At its inboard end, the output shaft of a small gearbox needs a bearing journal and a seat for a slotted counting disc. Measured inboard from the gearbox's joint plane, the bearing is a 5.55 mm bore from 4.55 to 9.7 mm whose inner face takes thrust, and the disc needs a 5.4 mm shaft with 3.7 mm flats from 10.8 to 18.5 mm. A 2 mm steel core enters from the gearbox side and ends at 13 mm, its last 5 mm squared to 1.6 mm; a gear idling on that core needs a support just under its foot, which lies 0.1 mm inboard of the joint plane, and a crown gear of 8.1 mm radius turns 12.25 mm to one side. The journal carries 11 N at 240 rpm in grease, and 12,000 are made a year.

Little torque passes here, so the work is in bearing, spacing and gripping the core. I mould it in acetal, which runs well in a greased plastic bore.

The 5.4 mm journal has 0.15 mm of play. A 7.4 mm flange, 1 mm thick, runs on the bearing's inner face with 0.15 mm of float, and passes the crown gear by 12.25 - 8.1 - 3.7 = 0.45 mm.

From the flange a slim sleeve, 4.2 mm across at its end, reaches to 0.25 mm from the joint plane. It holds the idling gear up with 0.15 mm to spare.

The core is free in the sleeve and is gripped only from about 5.2 mm on, 0.03 mm tight. That keeps the press fit short and out of the thin sleeve wall. Beyond it a square socket turns the shaft with the core. The flats run to the tip, so the disc can sit anywhere along them.

The part in build123d (millimetres):

```python
"""Inner shaft, with z running inboard from the joint plane. Its sleeve carries the idling gear clear of the crown."""

from math import radians, tan
from build123d import *

DRAFT = 0.6  # degrees, on moulded walls
PRESS = 0.03  # by which a moulded socket is smaller than its steel shaft or pin; flats carry the torque
LEAD_IN = 0.3  # chamfer on sockets, pegs and pins
SEAT_Z = -4.55  # the bearing's inner face; this and FIRST_GEAR_Z, the idling gear's foot, are measured outboard
GEAR_HUB_D = 4.2
FIRST_GEAR_Z = -0.1
OUTPUT_GEAR_Z = 4.95
END_FLOAT = 0.15  # at each thrust face
SHAFT_D, SHAFT_FLATS, SHAFT_END_Z, SHOULDER_Z = 5.4, 3.7, 18.5, 10.8  # TT double shaft
FLANGE_D, FLANGE_T, TIP_HOLE_D, TIP_HOLE_L = 7.4, 1, 1.4, 4
CORE_D, CORE_L, SQUARE, SQUARE_L = 2, 26, 1.6, 5  # the squared ends lie within the round, so a gear slips over them
INNER_FLANGE_Z = -SEAT_Z - END_FLOAT
BASE = (Align.CENTER, Align.CENTER, Align.MIN)
TOP = (Align.CENTER, Align.CENTER, Align.MAX)


def lean(height):
    """How far a drafted wall leans over that height."""
    return height * tan(radians(DRAFT))


def core_pin(d, depth):
    """A drafted pin standing on z = 0, of diameter d at its tip."""
    return Solid.make_cone(d / 2 + lean(depth), d / 2, depth)


def flatted(d, flats):
    """A circle with two flats: the shaft's section where the disc sits."""
    with BuildSketch(mode=Mode.PRIVATE) as outline:
        Circle(d / 2)
        Rectangle(2 * d, flats, mode=Mode.INTERSECT)
    return outline.sketch


def core_end(under=0, square_l=SQUARE_L):
    """One half of the core from its middle up, that much under size: round, then squared, with a chamfered tip."""
    r = (CORE_D - under) / 2
    with BuildPart(mode=Mode.PRIVATE) as end:
        Cylinder(r, CORE_L / 2, align=BASE)
        chamfer(end.edges().group_by(Axis.Z)[-1], LEAD_IN)
        with BuildSketch(Plane.XY.offset(CORE_L / 2)):
            Circle(CORE_D)
            Rectangle(SQUARE - under, SQUARE - under, mode=Mode.SUBTRACT)
        extrude(amount=-square_l, mode=Mode.SUBTRACT)
    return end.part


def shaft_end(start, flange_z):
    """One end of the TT double shaft from that height up: sleeve, thrust flange, journal, flats, and the core's socket."""
    with BuildPart(mode=Mode.PRIVATE) as shaft:
        with Locations((0, 0, flange_z)):
            Cone(GEAR_HUB_D / 2, GEAR_HUB_D / 2 + 0.1, flange_z - start, align=TOP)
            Cylinder(FLANGE_D / 2, FLANGE_T, align=TOP)
            Cylinder(SHAFT_D / 2, SHOULDER_Z - flange_z, align=BASE)
        with BuildSketch(Plane.XY.offset(SHOULDER_Z)):
            add(flatted(SHAFT_D, SHAFT_FLATS))
        extrude(amount=SHAFT_END_Z - SHOULDER_Z)
        chamfer(shaft.edges().group_by(Axis.Z)[-1], LEAD_IN)
        # the round takes the bending and the square the torque; the core stops on its tip
        add(core_end(PRESS, SQUARE_L - LEAD_IN), mode=Mode.SUBTRACT)
        with Locations((0, 0, SHAFT_END_Z)):
            Hole(TIP_HOLE_D / 2, TIP_HOLE_L)
    return shaft.part


start = END_FLOAT - FIRST_GEAR_Z
with BuildPart() as shaft:
    add(shaft_end(start, INNER_FLANGE_Z))
    # the core is free as far as OUTPUT_GEAR_Z, and gripped beyond the lead-in there
    with Locations((0, 0, start)):
        add(core_pin(CORE_D + LEAD_IN, OUTPUT_GEAR_Z - start), mode=Mode.SUBTRACT)
    with Locations((0, 0, OUTPUT_GEAR_Z)):
        Cone((CORE_D + LEAD_IN) / 2, (CORE_D - PRESS) / 2, LEAD_IN, align=BASE, mode=Mode.SUBTRACT)

result = shaft.part
```
